This is the body of a small pneumatic gripper: cylinder, mounting base and carrier of a jaw head that is clamped at any angle. Sizes in mm; x runs rearward on the piston's axis from the joint with the head.
- Host face 12.5 below the axis: M4 screws at x 7.6, 3 mm dowels at x 13.4, both pairs 26.5 apart.
- Piston 15.88 across, front stop at x 2.5, stroke 4.6; at that stop its 13×1.5 O-ring is centred at x 4.8. Its 5.96 rod leaves forwards through a 6×1.5 O-ring and a pressed bush, 10.03 by 3.4.
- Plug 17.95 across, x 12.8 to 16, with a 16×1 O-ring centred at x 14.3, held by a DIN 472 circlip for a 19 bore.
- Disc 21 across, sweeping x 18.7 to 25.5, visible to switches from both narrow sides. Switch holders: M3 at x 13.4, 6 apart.
- Head: 19 bore, 4.2 deep. Two 2.28 thick segments, inner radius 7.7, pull the housing onto its floor with 1,300 N.
- Two M3 air ports on top, 8 bar.
- Rear plate 31.8 wide by 24.4 high, on four M1.6 screws, 16 apart across and 19 in height.
- Type label on top, 19.1 across by 7.3, centred at x 20.9.
- 1,000 a year.

Everything inside enters from the rear, so the bore steps up that way: 16, 16.8, 18, 19 and 21.6 mm. Lead-ins of 20° squeeze the O-rings gently. I mill the block from 7075-T6, drill the ports, then turn the bores in one chucking, which also deburrs the ports, and turn the spigot. Hard anodising gives the cylinder a wearing surface; its bore is cut 0.025 mm wide for the coat. The bush's seat and the dowel holes have no such allowance and must be masked: coated, they would raise the bush's interference from 0.03 to 0.055 mm and close the dowel holes to 2.975 mm, too tight for the host's dowels.

The front port meets an 18.4 mm groove at the cylinder's floor. The rear one feeds a 1.1 mm hole into the 16.8 mm mouth, so no squeezed seal crosses a port.

In front, a 14 mm neck with 0.5 mm radii carries a flange 1.7 mm thick for the segments to pinch. The neck keeps 2 mm of wall round the bush.

Four side windows open onto the disc. The switch-holder holes stop 0.9 mm short of the plug's seat, which is under pressure.

The model, in build123d:

```python
"""Drive housing."""

from math import radians, tan
from build123d import *

HEIGHT = 25
EDGE = 0.3
FINE_EDGE = 0.2
COAT = 0.025  # by which hard anodising closes a bore or slot; fits are cut this much wider, except the bush's seat and the dowel holes, which are masked
LEAD_SLOPE = tan(radians(20))  # ISO 3601-2, of each lead-in that squeezes an O-ring
DRILL_POINT, JIG_DRILL_POINT = 140, 118
M1_6, M2, M2_5, M3 = 1.6, 2, 2.5, 3
PITCH = {M1_6: 0.35, M2: 0.4, M2_5: 0.45, M3: 0.5}  # ISO 261, coarse
DRIVE_LENGTH, DRIVE_WIDTH = 26, 32
SEAM = 0.1  # the head is clamped on the spigot's flange, and stands this far off the drive's face
MOUNT_X, MOUNT_PITCH, MOUNT_D = 7.6, 26.5, 4.3  # clearance for M4
MOUNT_POCKET_WIDTH, MOUNT_POCKET_DEPTH = 8.4, 5.2
SIDE_HOLE_X, SIDE_HOLE_PITCH, SIDE_COUNTERSINK = 13.4, 6, 3.3  # M3, for sensor holders
SIDE_THREAD, SIDE_DRILL = 4.5, 5.8  # to the drill's shoulder; its point stops short of the plug's seat, which is under pressure
LOCATING_D, LOCATING_DEPTH = 3, 4  # H7 for ISO 2338 dowels of the host
WINDOW_X, WINDOW_HEIGHT = 16.5, 20
RIB_HEIGHT, RIB_X = 6, 23
WINDOW_END_Y = 12.8  # centre of each window's round end
PASSAGE_X, PASSAGE_HEIGHT = 18.3, 15.8  # through each window a 4 mm switch, 26 degrees aslant, looks squarely at the disc's rim
DISC_ROOM_D = 21.6
FRONT_PORT, REAR_PORT = (4.2, 0), (11.7, 5)  # M3 air ports
PORT_THREAD, PORT_DEPTH = 3.25, 4  # flat-bottomed
ORIFICE_X, ORIFICE_D = 11.9, 1.1  # from the rear port into the cylinder's mouth, where the piston's seal is still slack
LABEL_X, LABEL_LENGTH, LABEL_WIDTH, LABEL_DEPTH = 20.9, 19.4, 7.6, 0.2
BORE, BORE_X, BORE_END, MOUTH_D = 16, 2.5, 10.4, 16.8  # H8 once anodised
RUN_OUT_D, RUN_OUT_X, RUN_OUT_WIDTH = 18.4, 2.7, 1.1  # the groove by the cylinder's floor, which the front port opens into
PLUG_D, PLUG_X, PLUG_LENGTH, PLUG_LEAD_X = 18, 12.8, 3.2, 15
CLIP_BORE = 19
CLIP_GROOVE_D = 20
CLIP_GROOVE_WIDTH = 1.1
CLIP_X = PLUG_X + PLUG_LENGTH
BUSH_D = 10
BUSH_X = -1
ROD_SEAT_D, ROD_HOLE_D = 8.5, 6.2
NECK_D, NECK_R, NECK_LENGTH, FLANGE_D, SPIGOT_LENGTH = 14, 0.5, 2.5, 19, 4.2
PILOT_PLAY = 0.03  # of the flange in the head, both anodised
PLATE_SCREW_PITCH = (16, 19)
PLATE_THREAD, PLATE_DRILL = 3.4, 4.2  # M1.6
BIG_GROOVE_WIDTH = 2


def across(x):
    """The plane square to the piston's axis at x, looking to the rear; its sketch axes are y and z."""
    return Plane.YZ.offset(x)


def facing_side(y, side=1):
    """The plane at y whose normal is side * y; its first sketch axis is x."""
    return Plane((0, y, 0), x_dir=(1, 0, 0), z_dir=(0, side, 0))


def drilled(d, depth, thread_d=0, thread_depth=0, point=DRILL_POINT):
    """A blind hole down from z = 0, ending in the drill's point; its thread is plain, at the major diameter."""
    mouth = [(thread_d / 2, 0), (thread_d / 2, -thread_depth), (d / 2, -thread_depth)] if thread_d else [(d / 2, 0)]
    with BuildPart(mode=Mode.PRIVATE) as hole:
        with BuildSketch(Plane.XZ):
            Polygon((0, 0), (0, -depth - d / 2 / tan(radians(point / 2))), (d / 2, -depth), *mouth[::-1], align=None)
        revolve(axis=Axis.Z)
    return hole.part


def tapped(d, thread_depth, drill_depth, point=DRILL_POINT):
    return drilled(d - PITCH[d], drill_depth, d, thread_depth, point)


def circles_at(part, axis, position, diameter):
    """The round edges of that diameter which lie at that position along the axis."""
    edges = part.edges().filter_by(GeomType.CIRCLE).filter_by_position(axis, position - 0.01, position + 0.01)
    return edges.filter_by(lambda edge: abs(2 * edge.radius - diameter) < 0.005)


def bore_steps(*steps):
    """The corners (x, radius) of bores along the piston's axis. Each step: its diameter, from x, to x, and the chamfer at its mouth."""
    return [corner for d, start, end, lead in steps for corner in ((start, d / 2), (end - lead, d / 2), (end, d / 2 + lead))[:3 if lead else 2]]


ROD_WAY = bore_steps((ROD_SEAT_D + COAT, BUSH_X - BIG_GROOVE_WIDTH, BUSH_X, EDGE), (BUSH_D, BUSH_X, BORE_X, EDGE))
CYLINDER = bore_steps((BORE + COAT, BORE_X, BORE_END, 0), (MOUTH_D, BORE_END + (MOUTH_D - BORE - COAT) / 2 / LEAD_SLOPE, PLUG_X, 0),
                      (PLUG_D + COAT, PLUG_X, PLUG_LEAD_X, 0), (CLIP_BORE, PLUG_LEAD_X + (CLIP_BORE - PLUG_D - COAT) / 2 / LEAD_SLOPE, PASSAGE_X, EDGE))
SPIGOT_D = FLANGE_D - COAT - PILOT_PLAY

top, window = HEIGHT / 2, (WINDOW_HEIGHT - RIB_HEIGHT) / 2
with BuildPart() as housing:
    with BuildSketch(across(SEAM)) as outline:
        Rectangle(DRIVE_WIDTH, HEIGHT)
        chamfer(outline.vertices(), EDGE)
    extrude(amount=DRIVE_LENGTH - SEAM)
    ends = housing.faces().filter_by(Axis.X)
    chamfer(ends.edges(), FINE_EDGE)

    # spigot that the head is clamped on
    with BuildSketch(across(SEAM)):
        Circle(NECK_D / 2)
    extrude(amount=-NECK_LENGTH - SEAM)
    with BuildSketch(across(-NECK_LENGTH)):
        Circle(SPIGOT_D / 2)
    extrude(amount=NECK_LENGTH - SPIGOT_LENGTH)
    chamfer(circles_at(housing, Axis.X, -SPIGOT_LENGTH, SPIGOT_D), EDGE)
    fillet(circles_at(housing, Axis.X, SEAM, NECK_D) + circles_at(housing, Axis.X, -NECK_LENGTH, NECK_D), NECK_R)

    # rod passage, seal seat, bush seat, cylinder, plug seat, circlip's bore and the switching disc's room; then the two grooves
    with BuildSketch():
        Polygon((-SPIGOT_LENGTH, 0), *bore_steps((ROD_HOLE_D, -SPIGOT_LENGTH, BUSH_X - BIG_GROOVE_WIDTH, 0)), *ROD_WAY, *CYLINDER,
                *bore_steps((DISC_ROOM_D, PASSAGE_X, DRIVE_LENGTH, 0)), (DRIVE_LENGTH, 0), align=None)
    revolve(axis=Axis.X, mode=Mode.SUBTRACT)
    for d, x, width in [(RUN_OUT_D, RUN_OUT_X, RUN_OUT_WIDTH), (CLIP_GROOVE_D, CLIP_X, CLIP_GROOVE_WIDTH)]:
        with BuildSketch(across(x)):
            Circle(d / 2)
        extrude(amount=width, mode=Mode.SUBTRACT)

    # four sensor windows, the passages between them, and the lowered ribs
    with BuildSketch(across(WINDOW_X)):
        with GridLocations(DRIVE_WIDTH, RIB_HEIGHT + window, 2, 2):
            SlotCenterToCenter(DRIVE_WIDTH - 2 * WINDOW_END_Y, window)
    extrude(amount=DRIVE_LENGTH, mode=Mode.SUBTRACT)
    with BuildSketch(across(PASSAGE_X)):
        Rectangle(DRIVE_WIDTH, PASSAGE_HEIGHT)
        Rectangle(DRIVE_WIDTH, RIB_HEIGHT, mode=Mode.SUBTRACT)
    extrude(amount=DRIVE_LENGTH, mode=Mode.SUBTRACT)
    with BuildSketch(across(RIB_X)):
        Rectangle(DRIVE_WIDTH, RIB_HEIGHT)
    extrude(amount=DRIVE_LENGTH, mode=Mode.SUBTRACT)
    with Locations(across(DRIVE_LENGTH)), GridLocations(*PLATE_SCREW_PITCH, 2, 2):
        add(tapped(M1_6, PLATE_THREAD, PLATE_DRILL), mode=Mode.SUBTRACT)

    # mounting holes in their open pockets
    with BuildSketch(Plane.XY.offset(top)):
        with Locations((MOUNT_X, 0)), GridLocations(0, DRIVE_WIDTH, 1, 2):
            SlotCenterToCenter(DRIVE_WIDTH - MOUNT_PITCH, MOUNT_POCKET_WIDTH, rotation=90)
    extrude(amount=-MOUNT_POCKET_DEPTH, mode=Mode.SUBTRACT)
    with Locations((MOUNT_X, 0, top)), GridLocations(0, MOUNT_PITCH, 1, 2):
        Hole(MOUNT_D / 2, HEIGHT)
    with Locations(Location((SIDE_HOLE_X, 0, -top), (180, 0, 0))), GridLocations(0, MOUNT_PITCH, 1, 2):
        add(drilled(LOCATING_D, LOCATING_DEPTH), mode=Mode.SUBTRACT)

    # air ports
    with Locations((*FRONT_PORT, top), (*REAR_PORT, top)):
        CounterBoreHole((M3 - PITCH[M3]) / 2, M3 / 2, PORT_THREAD, PORT_DEPTH)
    with Locations((ORIFICE_X, REAR_PORT[1], top)):
        Hole(ORIFICE_D / 2, top)

    # threads for the sensor holders, and the type plate's recess
    for side in (1, -1):
        with Locations(facing_side(side * DRIVE_WIDTH / 2, side)), Locations((SIDE_HOLE_X, 0)), GridLocations(0, SIDE_HOLE_PITCH, 1, 2):
            add(tapped(M3, SIDE_THREAD, SIDE_DRILL, JIG_DRILL_POINT), mode=Mode.SUBTRACT)
            CounterSinkHole(M3 / 2, SIDE_COUNTERSINK / 2, SIDE_THREAD, counter_sink_angle=90)
    with BuildSketch(Plane.XY.offset(top)):
        with Locations((LABEL_X, 0)):
            SlotOverall(LABEL_LENGTH, LABEL_WIDTH, rotation=90)
    extrude(amount=-LABEL_DEPTH, mode=Mode.SUBTRACT)

result = housing.part
```
